Design the steel core of an induction motor's rotor. The motor drives a coolant pump with 1.03 Nm at 3,420 rpm, on 60 Hz.

- Stator: bore 52 mm, length 68 mm, 24 slots. The air gap is 0.3 mm, and the cores are level at both ends.
- Shaft: 19.54 mm across where the core sits, smooth and without a key.
- Cage: aluminium alloy, die cast straight into the core. Its bars need at least 660 mm² of cross-section in all. They join an end ring on each face, 21 mm inside and 50.8 mm outside diameter. No metal may escape into the air gap's surface.
- The motor must start from rest in any position, without sticking.
- We build 10,000 motors a year.

The core must carry an alternating field and also serve as part of the mould for its cage. It is stacked from stamped 0.5 mm sheets of M400-50A, which keep eddy currents small and interlock, so the stack holds together while the aluminium is cast.

Eighteen slots of 36.8 mm² give the bars 18 x 36.8 = 662 mm². They lie between 14 and 25 mm from the axis, within the width of the end rings. The teeth between them keep 3.35 mm as far as the slots' rounded outer corners, where they widen.

The slots are closed. A bridge of about 0.7 mm lies outside each, and without it the molten alloy would run out at the rim.

With 24 slots here too, all teeth could line up with the stator's and hold the rotor at rest. Eighteen avoid that. The stack is also twisted by 15 degrees, one stator slot, which evens out the pull.

The outside is ground to 51.4 mm for the air gap. The 19.5 mm bore is 0.04 mm tight on the shaft and needs no key.

The model, in CadQuery:

```python
"""Rotor core."""

from math import radians, tan
import cadquery as cq

STATOR_BORE = 52
CORE_L = 68
STATOR_SLOTS = 24
AIR_GAP = 0.3
BARS, ROTOR_TOOTH_W, BAR_FROM, BAR_TO, ROTOR_BORE = 18, 3.4, 14, 25, 19.5
SKEW = 360 / STATOR_SLOTS


def ring(d, bore, length):
    return cq.Workplane("XY").circle(d / 2).circle(bore / 2).extrude(length)


def core_slots(count, tooth, inner, outer, corner):
    """Tapered slots between parallel teeth."""
    half = lambda r: r * tan(radians(180 / count)) - tooth / 2
    points = [(inner, -half(inner)), (outer, -half(outer)), (outer, half(outer)), (inner, half(inner))]
    slot = cq.Sketch().polygon(points + points[:1]).vertices(">X").fillet(corner).reset()
    return [slot.moved(cq.Location((0, 0, 0), (0, 0, 1), 360 / count * k)) for k in range(count)]


def rotor_bars():
    """Skewed by one slot of the stator."""
    slots = core_slots(BARS, ROTOR_TOOTH_W, BAR_FROM, BAR_TO, 1.5)
    return cq.Workplane("XY").placeSketch(*slots).twistExtrude(CORE_L, SKEW, combine=False)


core = ring(STATOR_BORE - 2 * AIR_GAP, ROTOR_BORE, CORE_L).cut(rotor_bars())

result = core
```
